- Cylinder wall for one piston of a compact air-powered cutter.
- Datum: the frame's flange face at 0, measured backward. The next wall's face is at 41.5 mm.
- Both neighbours are 37 mm square with 2 mm corner cuts. Each enters 5 mm with a 32.94 mm spigot, and the rear one carries a 30 × 1.5 O-ring.
- The piston has a 33 mm lip seal and a plastic guide ring, and strokes 12 mm. Both rings are pushed in from an end.
- M5 screws on a 28.5 mm square arrive from both sides. They reach 9.4 mm past the front face and 10.4 mm past the rear face, and must hold here.
- Air pressure is 0.5 MPa, with 1.5 million strokes a year.
- The tool may be 45 mm wide at most.
- 300 a year.

An extruded 6063 profile brings the 37 mm square and its corner cuts without milling. It is sawn a little long, faced square at both ends to 41.5 mm, bored, honed to 33 H8 and anodised for the seal.

The wall is 2 mm at the flats. Pressure gives 0.5 × 33/(2 × 2) = 4 MPa there, so stiffness and the corner holes matter more than strength. The corners have room for M5 threads, with 1.15 mm of metal between thread and bore, and 0.75 mm at the bore's flared mouths.

Each corner has one 4.2 mm hole right through, tapped 13 mm deep from both ends. This covers the reach of both sets of screws, and the two joints can be tightened separately. The bore opens at 30° over the last 0.7 mm at each end, so that the rings enter without being cut.

The part in CadQuery (millimetres):

```python
"""Front barrel. Tapped at both ends: it takes the flange screws and the tie screws."""

import math
import cadquery as cq

M4, M5, M6, R_1_8 = 4, 5, 6, 9.728
TAP_DRILL = {M4: 3.3, M5: 4.2, M6: 5, R_1_8: 8.6}
BODY, BODY_CHAMFER = 37, 2
TIE_PITCH = 28.5
TIE_POINTS = [(u * TIE_PITCH / 2, v * TIE_PITCH / 2) for u, v in ((1, 1), (-1, 1), (-1, -1), (1, -1))]
BARREL_L = 41.5
BORE, BORE_LEAD, BORE_LEAD_ANGLE = 33, 0.7, 30
BARREL_THREAD = 13


def body():
    """The square with cut corners, the same as on both neighbours."""
    return cq.Workplane("XY").rect(BODY, BODY).extrude(BARREL_L).edges("|Z").chamfer(BODY_CHAMFER)


def barrel_bore():
    """The bore, with a lead-in for the rings at each end."""
    r, flare = BORE / 2, BORE_LEAD * math.tan(math.radians(BORE_LEAD_ANGLE))
    return (
        cq.Workplane("XZ")
        .polyline([(0, 0), (r + flare, 0), (r, BORE_LEAD), (r, BARREL_L - BORE_LEAD), (r + flare, BARREL_L), (0, BARREL_L)])
        .close()
        .revolve(360, (0, 0), (0, 1))
    )


barrel = body().cut(barrel_bore())
barrel = barrel.faces(">Z").workplane(origin=(0, 0, 0)).pushPoints(TIE_POINTS).hole(TAP_DRILL[M5])
for end in ("<Z", ">Z"):
    barrel = barrel.faces(end).workplane(origin=(0, 0, 0)).pushPoints(TIE_POINTS).hole(M5, BARREL_THREAD)

result = barrel
```
